A fan wheel 243 mm across has two halves with 48 blades each, and at 1,350 rpm it must add about 254 Pa to clean indoor air. Each blade spans the 115.6 mm between a centre disc and an end ring, both 1.2 mm steel covering radii from 99 to 121.5 mm, and is held at each end in two slots of 3.4 x 1.25 mm: one centred 103.0 mm from the axis with its length leaning 20° back from the radius, the other at 117.7 mm, 3.3° further on in the direction of rotation and leaning 67° forward. The joint must stay tight under centrifugal force and vibration for the wheel's life, nothing may stand more than 1 mm beyond the ring because the inlet bell is 4 mm away, joints must stand less than 1 mm beyond the disc because the other half's disc, with the same joints facing these, is 2 mm away across the hub's flange, and 288,000 blades a year are needed.

Tip speed is π x 0.243 x 22.5 = 17.2 m/s, so 254 Pa is 0.72 of ρu². That calls for a forward-curved blade, with its hollow face leading. The section turns through 90° on a 9 mm inside radius, and its outer end lies about 24° from the tangent.

At 288,000 a year a progressive die pays, and 0.6 mm galvanised strip keeps the blade to 13 g. It pulls outward with 0.013 x 141² x 0.11 = 28 N, or 14 N at each end.

Two claws at each end, 3 mm wide, pass through the slots and are clinched over, so no welds or rivets are needed. If one claw took all 14 N, its 3 x 0.61 mm section would see about 8 MPa.

A 4.5 mm flat on each side of the curve gives the claws a straight line to be clinched over. Clinched, they stand 0.7 mm above the ring and the disc, which leaves about 0.7 mm between the claws of the two halves.

The model, in CadQuery:

```python
"""Blade."""

import cadquery as cq

THIN = 0.61
STOUT = 1.21
WHEEL_W = 238
BLADE_FLAT, BLADE_BEND = 4.5, 9
BLADE_ROOT = 100.7
BLADE_LEAN = -20
CLAW_W, CLAW_L, CLAW_CURL = 3, 2.4, 0.2
HUB_FLANGE = 2
BLADE_L = (WHEEL_W - HUB_FLANGE) / 2 - 2 * STOUT

OUTER_BEND = BLADE_BEND + THIN
BLADE_LANDS = [
    cq.Plane(origin=(BLADE_FLAT / 2, 0, 0), xDir=(0, 0, 1), normal=(-1, 0, 0)),
    cq.Plane(
        origin=(BLADE_FLAT + OUTER_BEND, OUTER_BEND + BLADE_FLAT / 2, 0),
        xDir=(0, 0, 1),
        normal=(0, -1, 0),
    ),
]

# The bent sheet, with its first flat along X
vane = (
    cq.Workplane("XY")
    .hLine(BLADE_FLAT)
    .tangentArcPoint((OUTER_BEND, OUTER_BEND))
    .vLine(BLADE_FLAT)
    .hLine(-THIN)
    .vLine(-BLADE_FLAT)
    .tangentArcPoint((-BLADE_BEND, -BLADE_BEND))
    .hLine(-BLADE_FLAT)
    .close()
    .extrude(BLADE_L / 2, both=True)
)

# A claw at each end of both flats, curled away from the metal
claw_flat = STOUT - CLAW_CURL + 0.05
for land in BLADE_LANDS:
    claw = (
        cq.Workplane(land)
        .moveTo(BLADE_L / 2, 0)
        .hLine(claw_flat)
        .tangentArcPoint((CLAW_CURL, -CLAW_CURL))
        .vLine(-CLAW_L)
        .hLine(THIN)
        .vLine(CLAW_L)
        .tangentArcPoint((-CLAW_CURL - THIN, CLAW_CURL + THIN))
        .hLine(-claw_flat)
        .close()
        .extrude(CLAW_W / 2, both=True)
    )
    vane = vane.union(claw).union(claw.mirror("XY"))

result = vane.rotate((0, 0, 0), (0, 0, 1), BLADE_LEAN).translate((BLADE_ROOT, 0, 0))
```
